We need the floor of a small desktop robot arm's base. It carries the electronics and takes the arm's tilting load, 4.1 N·m, into the bench. Datum: bench at z = 0, arm axis at x = y = 0, front at −y.

- Bench plate: four M4 screws from below at (±21.5, ±21.5). Toy-brick pins (4.8 mm, 6 mm collar) also plug in from below, on an 8 mm grid.
- Housing: inside radius 40.3 from z = 4, with a front hood 55.5 wide inside and 58 outside, which is cut away below z = 8.6 from its front at y = −53.3 back to y = −42.2. It rests at z = 34 over the bench screws and is held there from above. Its 10 mm slot for the supply plug (axis through (−32.7, −19.6, 21.1), at 230° from +x) is open downwards and needs closing.
- Power board: underside at z = 13, holes at (±33, 0) and (0, −29).
- Display: 54 wide, lower edge z = 6, front y = −53. Its board, 1.6 thick, stands at y = −37.2 to −35.6, lower edge z = 7.

Dry rooms; 3,000 a year.

One moulding has to hold two boards and a display and anchor the arm, so I mould it in ABS with all its supports in one piece.

The load comes down four 6.3 mm posts that end at z = 34, with pilot holes for the housing's screws. Below each post a 10 mm boss takes an M4 insert from underneath, so bench screw and housing screw share one line. A diagonal tilt pulls 4.1/(0.043 × √2) = 67 N on one insert. The posts are cored from below to avoid thick sections, and two crossed ribs, 1.3 mm thick, tie them together over the 3 mm floor.

Eight through holes of 4.9 mm take the brick pins, with 6.2 mm recesses for their collars. Three bosses carry the power board. Two forks grip the display's board, and a chin at the front cradles the display. An upright tongue, 0.4 mm narrower than the housing's slot, closes it under the supply plug.

CAD program (CadQuery, mm):

```python
"""Base floor."""

import math
import cadquery as cq

WALL, DRAFT = 2.2, 0.6
SLOPE = math.tan(math.radians(DRAFT))
RIB = 1.3
BOSS_D = 4.4
PILOT = 1.6
PLAY = 0.2
DRUM_R = 43.3
DRUM_BOTTOM = 4
DRUM_EDGE = 5
DRUM_WALL = 3
HOOD_W = 58
HOOD_FRONT = -53.3
HOOD_WALL = 1.25
HOOD_BLEND = 8
CHIN = (11, 8.5)  # depth and top of the floor's lip under the display
BASE_SCREWS = [(x, y) for x in (-21.5, 21.5) for y in (-21.5, 21.5)]
POST_TOP = 34
POST_D = 6.4
DISPLAY_SIZE, DISPLAY_CORNER, DISPLAY_Z = 54, 4, 33
PLINTH_R, FLOOR_T = 38, 3
INSERT_D, INSERT_LENGTH = 5, 6  # four M4 threads under the posts, for a stand or bench
BRICK_D, BRICK_MOUTH, BRICK_GRID, BRICK_H = 4.9, (6.2, 0.8), 8, 7  # toy-brick (LEGO Technic) connector pin
FLOOR_PINS = [(i * BRICK_GRID, j * BRICK_GRID) for a, b in ((1, 3), (3, 1)) for i in (-a, a) for j in (-b, b)]
BOARD_T = 1.6
POWER_Z = 13
POWER_SCREWS = [(-33, 0), (33, 0), (0, -29)]
JACK_AT, JACK_ANGLE, JACK_AXIS, JACK_SLOT = (-32.7, -19.6), 230, 6.5, 10  # socket for a 5.5 x 2.1 barrel plug
IO_SIZE = (53, 52)
IO_Y = -35.6
IO_GRIP = 18
KNURL = 0.2  # a heat-set insert's hole is so much smaller than the insert


def pins(spots, d, root, tip, draft=DRAFT):
    """Round bosses or holes, d across at the tip and drafted towards the root."""
    height = abs(tip - root)
    cone = cq.Solid.makeCone(
        d / 2 + height * math.tan(math.radians(draft)),
        d / 2,
        height,
        cq.Vector(0, 0, root),
        cq.Vector(0, 0, math.copysign(1, tip - root)),
    )
    return cq.Workplane("XY").pushPoints(spots).eachpoint(lambda loc: cone.moved(loc), True)


def cored(spots, d, mouth, floor):
    """Drafted holes for screws and pins, d across at 2 mm from the mouth."""
    return pins(spots, d - 2 * (abs(floor - mouth) - 2) * SLOPE, mouth + math.copysign(1, mouth - floor), floor)


def ribs(spots, size, root, tip):
    """Ribs, `size` at the tip and drafted towards the root."""
    height = tip - root
    grow = height * SLOPE
    return (
        cq.Workplane("XY", origin=(0, 0, root))
        .pushPoints(spots)
        .rect(size[0] + 2 * grow, size[1] + 2 * grow)
        .extrude(height, taper=DRAFT)
    )


def base_outline(drum, hood, front):
    blend = HOOD_BLEND + (HOOD_W - hood) / 2
    x = hood / 2 + blend
    y = -math.sqrt((drum + blend) ** 2 - x**2)
    k = drum / (drum + blend)
    return (
        cq.Workplane("XY", origin=(0, 0, DRUM_BOTTOM))
        .moveTo(-hood / 2, front)
        .lineTo(hood / 2, front)
        .lineTo(hood / 2, y)
        .tangentArcPoint((x * k, y * k), relative=False)
        .threePointArc((0, drum), (-x * k, y * k))
        .tangentArcPoint((-hood / 2, y), relative=False)
        .close()
    )


def jack_opening(width=JACK_SLOT):
    """A slot from the housing's rim up to the supply plug. A tongue of the floor closes it under the plug."""
    axis = POWER_Z + BOARD_T + JACK_AXIS
    drop = axis - DRUM_BOTTOM + 1
    c, s = math.cos(math.radians(JACK_ANGLE)), math.sin(math.radians(JACK_ANGLE))
    jack = cq.Plane(origin=(*JACK_AT, axis), xDir=(-s, c, 0), normal=(c, s, 0))  # z out of the socket's mouth
    return (
        cq.Workplane(jack)
        .moveTo(-width / 2, 0)
        .threePointArc((0, width / 2), (width / 2, 0))
        .lineTo(width / 2 + 2 * drop * SLOPE, -drop)
        .lineTo(-width / 2 - 2 * drop * SLOPE, -drop)
        .close()
        .extrude(9)
    )


def jack_tongue():
    top = POWER_Z + BOARD_T + JACK_AXIS - JACK_SLOT / 2
    inner, lean = DRUM_R - DRUM_WALL - 0.5, (top - DRUM_BOTTOM) * SLOPE
    return (
        cq.Workplane("XZ")
        .polyline([(inner, DRUM_BOTTOM), (DRUM_R, DRUM_BOTTOM), (DRUM_R - lean, top), (inner + lean, top)])
        .close()
        .revolve(360, (0, 0, 0), (0, 1, 0))
        .intersect(jack_opening(JACK_SLOT - 0.4))
    )


def board_grips(root, tip):
    """Two forks that take an edge of the board behind the display."""
    spots = [
        (s * IO_GRIP, IO_Y - BOARD_T / 2 + k * (BOARD_T + RIB + 2 * PLAY) / 2)
        for s in (-1, 1)
        for k in (-1, 1)
    ]
    return ribs(spots, (6, RIB), root, tip)


def front_block(width, height, bottom):
    return cq.Workplane("XY", origin=(0, HOOD_FRONT, bottom)).box(
        width, CHIN[0], height, centered=(True, False, False)
    )


def make_base_floor():
    deck = DISPLAY_Z - DISPLAY_SIZE / 2
    floor = base_outline(
        DRUM_R - DRUM_WALL - 0.15, HOOD_W - 2 * HOOD_WALL - 0.3, HOOD_FRONT + CHIN[0] - 1
    ).extrude(deck - DRUM_BOTTOM, taper=DRAFT)
    floor = floor.union(pins([(0, 0)], 2 * PLINTH_R, DRUM_BOTTOM + 1, 0, draft=3))
    floor = floor.cut(pins([(0, 0)], 2 * (PLINTH_R - WALL), deck + 1, FLOOR_T, draft=3))

    # the chin: the hood's round lower corners, and the display's cradle
    cradle = front_block(DISPLAY_SIZE + PLAY, DISPLAY_SIZE, deck).edges("|Y").fillet(DISPLAY_CORNER)
    chin = (
        front_block(HOOD_W - 0.1, 20, DRUM_BOTTOM)
        .edges("|Y")
        .fillet(DRUM_EDGE)
        .cut(cradle)
        .intersect(front_block(HOOD_W + 2, CHIN[1], 0))
    )
    floor = floor.union(chin).union(jack_tongue())

    rib = ribs([(0, 0)], (2 * PLINTH_R - 3, RIB), 1, deck + 3)
    for angle in (45, 135):
        floor = floor.union(rib.rotate((0, 0, 0), (0, 0, 1), angle))
    floor = (
        floor.union(pins(FLOOR_PINS, BRICK_D + 3, 1, BRICK_H))
        .union(pins(BASE_SCREWS, POST_D - 0.1, 1, POST_TOP))
        .union(pins(BASE_SCREWS, 2 * INSERT_D, 1, INSERT_LENGTH + 3.4))
        .union(pins(POWER_SCREWS, BOSS_D, 1, POWER_Z))
        .union(board_grips(DRUM_BOTTOM + 0.5, deck + 5))
    )
    rests = (
        cq.Workplane("XY", origin=(0, 0, DRUM_BOTTOM + 0.5))
        .pushPoints([(s * IO_GRIP, IO_Y - BOARD_T / 2) for s in (-1, 1)])
        .rect(4, BOARD_T + 1)
        .extrude(DISPLAY_Z - IO_SIZE[1] / 2 - DRUM_BOTTOM - 0.5)
    )
    floor = floor.union(rests)

    mouths = (
        cq.Workplane("XY", origin=(0, 0, -1))
        .pushPoints(FLOOR_PINS)
        .circle(BRICK_MOUTH[0] / 2)
        .extrude(BRICK_MOUTH[1] + 1)
    )
    # Drafted insert holes, at their size half way down the insert, with room above it for the melt
    inserts = pins(BASE_SCREWS, INSERT_D - KNURL - (INSERT_LENGTH + 2.4) * SLOPE, -1, INSERT_LENGTH + 1.2)
    return (
        floor.cut(cored(FLOOR_PINS, BRICK_D, 0, BRICK_H + 0.5))
        .cut(mouths)
        .cut(cored(BASE_SCREWS, 2.3, POST_TOP, POST_TOP - 9))
        .cut(pins(BASE_SCREWS, 3.2, -1, POST_TOP - 10.5))
        .cut(inserts)
        .cut(cored(POWER_SCREWS, PILOT, POWER_Z, POWER_Z - 7))
    )


result = make_base_floor()
```
